Three a year are needed of a cushion between a drone's battery and the deck that it is strapped to. It should stop the pack sliding and keep it off the screw heads below. Datum: the middle of the pack, X along it.

- Pack: 106 x 34 mm, 122 g, soft cells in a thin wrap, with bottom edges rounded to 3 mm.
- Deck: flat, with windows up to 21 mm wide across the pack, and four slots, 28 mm long in X and 3 mm wide, centred at (-8.5, ±12.5) and (44.5, ±12.5).
- Screw heads 5.7 mm across and 1.65 mm high stand on the deck at (20.5, ±16) and (-37.5, ±16), partly under the pack.
- A 20 mm wide strap squeezes pack and deck together at x = -7.5.
- In a full-thrust climb without payload the pack presses down with 4.1 N.
- The pack is changed after every flight; the cushion stays on the deck.

The screw heads set both the width and the thickness. Their inner edges are 13.1 mm from the centre line, so a pad 24 mm wide passes between them with 1.1 mm to spare on each side. It still overlaps the 21 mm windows by 1.5 mm at each edge and so can't sink into them. Its long edges, and the two corners at the +X end, hang 1 mm over the slots; the foam beside them is stuck to the deck and carries them.

At 4 mm thick it holds the soft pack 2.3 mm above the heads. Even if the strap squeezes it to half its thickness, the pack doesn't touch them.

I make it 90 mm long, which supports most of the pack and stays inside its rounded ends. Of its 2,150 mm², windows and slots leave some 1,350 mm² on the deck. Over that the 4.1 N of a climb is about 3 kPa, so the strap does most of the squeezing. Self-adhesive foam, cut by laser, stays on the deck when the pack comes off, and it grips the wrap. The corners have a 3 mm radius against peeling.

The model, in CadQuery:

```python
"""Battery pad."""

import cadquery as cq

PAD, PAD_R = (90, 24, 4), 3

result = (
    cq.Workplane("XY")
    .box(*PAD, centered=(True, True, False))
    .edges("|Z")
    .fillet(PAD_R)
)
```
